- Job: finishes a powered soft glove at the wrist and carries a guide for the cable trunk that runs up the forearm.
- Datum: the middle of the wrist; distances run toward the elbow.
- The glove's hand piece, in thin knit, ends on a slant, at 7 mm on the thumb side, 25 mm in the middle of the palm and 43 mm at the little-finger side of the palm. At the little-finger side of the back it is cut off at 9 mm. It is an oval about 66 x 46 mm there, and is sewn to the cuff.
- The forearm behind it grows to about 71 x 61 mm at 40 mm.
- A small guide collar, 7 mm long, is lashed on the palm side at 22.5 mm, 10.5 mm toward the thumb. It pulls with a few newtons as the wrist moves.
- The whole hand passes through each time the glove goes on.
- The cuff should end within 50 mm of the datum.
- Worn on skin and washed often. 50 a year.

The cuff has to open for the hand and then lie close on a forearm that widens quickly. A plain stretch knit, 0.5 mm thick, does both. It is heat-set on an oval former, so it keeps its taper after washing.

It runs from 4 to 48 mm. That laps the hand piece by about 21 mm in the middle of the palm, but by only 3 mm on the thumb side and 5 mm at the little-finger side of the back, where the seam needs care. The guide collar has 15 mm of knit before it and 22 mm behind it to spread its pull. At the little-finger side of the palm the hand piece's corner reaches back to 43 mm. A cuff that ended at 41 mm, with the collar midway, would leave that corner showing by about 2 mm. This one covers it by 5 mm, and ends 2 mm inside the limit of 50 mm.

The front edge is 69 x 49 mm outside, about 0.5 mm clear of the hand piece. The rear edge is 73 x 65 mm, to suit the forearm. The sections are slightly fuller than ellipses, as a wrist is. The thumb side stays nearly straight, and most of the growth goes into depth.

The part in CadQuery (millimetres):

```python
"""Cuff. Plain knit. Its hem is left out"""

import math
import cadquery as cq

CLOTH = 0.5  # thin stretch knit
CUFF_ROWS = [(4, 34, -35, 24.4), (12, 33.5, -35.2, 24.8), (22, 33, -36.5, 26.5), (32, 33, -39.3, 29.5), (41, 32.5, -40.3, 31.5), (48, 32.2, -41, 32.5)]  # it ends 5 behind the hand piece's corner


def blend(rows, at):
    """The row at that value of the first column, on curves that pass through the given rows and never overshoot them."""
    k = min(max(sum(r[0] <= at for r in rows) - 1, 0), len(rows) - 2)
    rate = lambda i, c: (rows[i + 1][c] - rows[i][c]) / (rows[i + 1][0] - rows[i][0])

    def slope(i, c):
        p, q = rate(max(i - 1, 0), c), rate(min(i, len(rows) - 2), c)
        return 2 * p * q / (p + q) if p * q > 0 else 0

    h = rows[k + 1][0] - rows[k][0]
    t = (at - rows[k][0]) / h
    return [(1 + 2 * t) * (1 - t) ** 2 * rows[k][c] + t * t * (3 - 2 * t) * rows[k + 1][c] + h * t * (1 - t) * ((1 - t) * slope(k, c) - t * slope(k + 1, c)) for c in range(1, len(rows[0]))]


def steps(start, end, about):
    count = round((end - start) / about)
    return [start + (end - start) * k / count for k in range(count + 1)]


def oval(plane, half_x, half_y, fullness=2.0):
    """A closed section on a plane: an ellipse, or fuller."""
    swell = lambda v: math.copysign(abs(v) ** (2 / fullness), v)
    turns = [2 * math.pi * k / 12 for k in range(12)]
    points = [plane.toWorldCoords((half_x * swell(round(math.cos(t), 9)), half_y * swell(round(math.sin(t), 9)), 0)) for t in turns]
    return cq.Wire.assembleEdges([cq.Edge.makeSpline(points, periodic=True, parameters=list(range(13)))])


def cuff_form(inset, past=0):
    rows = CUFF_ROWS
    places = steps(rows[0][0] - past, rows[-1][0] + past, 4)
    sizes = [blend(rows, min(max(x, rows[0][0]), rows[-1][0])) for x in places]
    sections = [oval(cq.Plane(origin=(x, 0, (top + bottom) / 2), xDir=(0, 0, -1), normal=(1, 0, 0)), (top - bottom) / 2 - inset, depth - inset, 2.2) for x, (top, bottom, depth) in zip(places, sizes)]
    return cq.Workplane(obj=cq.Solid.makeLoft(sections))


def keep(body, low, high):
    """Trims the body to the box between two corners."""
    box = cq.Workplane("XY").box(*(b - a for a, b in zip(low, high)), centered=False).translate(low)
    return body.intersect(box)


cuff = cuff_form(0, 2).cut(cuff_form(CLOTH, 4))
cuff = keep(cuff, (CUFF_ROWS[0][0], -100, -100), (CUFF_ROWS[-1][0], 100, 100))

result = cuff
```
